Each joint drive has a round driver board, and its heat has to reach the aluminium end shield behind it. We need the layer between them, 28,000 a year. Allow for 5 W of heat and a supply of up to 52.5 V between board and shield.

All sizes are from the drive's axis. The board is 50 mm across and is held by three M2.5 screws on a 42 mm circle, at 60, 180 and 300 degrees. The shield offers a flat recess 51 mm across and 0.5 mm deep, with an opening of 29.5 mm in its middle; the board's inner face is level with the recess's rim. The motor's three phase leads are soldered to the board at 0 degrees on the 42 mm circle. In one drive size they come through a 6 mm hole in the shield there, in the other they come round the board's rim and are soldered to its outer face.

The layer must insulate, conduct heat and give a little under the screws, so it is heat-conducting silicone sheet, 0.5 mm thick to fill the recess. It is cut by laser, which needs no tool.

The outline follows the board at 50 mm, 0.5 mm clear of the recess's wall all round. The bore is 30.5 mm, so that no edge hangs into the shield's opening. Three 2.9 mm holes pass the screws.

A 6 mm slot at 0 degrees frees the phase leads and their solder joints. It is open at the rim, and one pad serves both drive sizes. Its inner end stops 2.75 mm short of the bore, which keeps the ring closed.

In the size whose leads come round the rim, the shield is solid under the slot. The joints lie on the board's outer face, with 1.6 mm of board between, and no solder may stand out on the inner face there. Flat copper on that face is safe behind 0.5 mm of air, which never breaks down below about 330 V, against 52.5 V.

About 1,175 mm² remain. With a grade of 3 W/(m K) that is 0.0005 / (3 x 0.001175) = 0.14 K/W, or 0.7 K at 5 W.

The part in build123d (millimetres):

```python
"""Thermal pad. It insulates the driver board from the end shield, and passes its heat on."""

import math
from build123d import *

CLEAR = {2.5: 2.9, 3: 3.4, 4: 4.5}
RADIAL_ANGLES = (60, 180, 300)
BOARD_D = 50
BOARD_PCD = 42
SHIELD_POCKET = (29.5, 15.6)
PHASE_HOLE = 6
PAD_T = 0.5


def circle_of(diameter, angles, x=0):
    return [(x + diameter / 2 * math.cos(math.radians(a)), diameter / 2 * math.sin(math.radians(a))) for a in angles]


BOARD_HOLES = circle_of(BOARD_PCD, RADIAL_ANGLES)
UP = (Align.CENTER, Align.CENTER, Align.MIN)
CUT = Mode.SUBTRACT


def pins(d, z0, z1, spots=((0, 0),), mode=Mode.ADD, on=Plane.XY):
    """Round pins, or with CUT holes, from z0 to z1."""
    with Locations(*[on * Pos(x, y, z0) for x, y in spots]):
        Cylinder(d / 2, z1 - z0, align=UP, mode=mode)


def belt(circles):
    """The outline that a belt takes round circles (x, y, r), anticlockwise; it runs round the other side of those with a negative radius."""
    runs = []
    for (x0, y0, r0), (x1, y1, r1) in zip(circles, [*circles[1:], circles[0]]):
        way = math.atan2(y1 - y0, x1 - x0) - math.asin((r1 - r0) / math.hypot(x1 - x0, y1 - y0))
        runs.append([Vector(x + r * math.sin(way), y - r * math.cos(way)) for x, y, r in ((x0, y0, r0), (x1, y1, r1))])
    edges = []
    for (a, b), (c, _) in zip(runs, [*runs[1:], runs[0]]):
        edges += [Edge.make_line(a, b)] + ([Edge.make_tangent_arc(b, b - a, c)] if (c - b).length > 1e-6 else [])
    return Face(Wire(edges))


def slot(a, b, width):
    return belt([(*a, width / 2), (*b, width / 2)])


def prism(face, z0, z1, on=Plane.XY):
    return Solid.extrude(on.offset(z0) * face, on.z_dir * (z1 - z0))


PAD_BORE = SHIELD_POCKET[0] + 1


def pad_outline():
    """Open at the rim, where the phase leads pass."""
    with BuildSketch() as outline:
        Circle(BOARD_D / 2)
        add(slot((BOARD_PCD / 2, 0), (BOARD_D, 0), PHASE_HOLE), mode=CUT)
    return outline.face()


with BuildPart() as piece:
    add(prism(pad_outline(), 0, PAD_T))
    pins(PAD_BORE, 0, PAD_T, mode=CUT)
    pins(CLEAR[2.5], 0, PAD_T, BOARD_HOLES, CUT)

result = piece.part
```
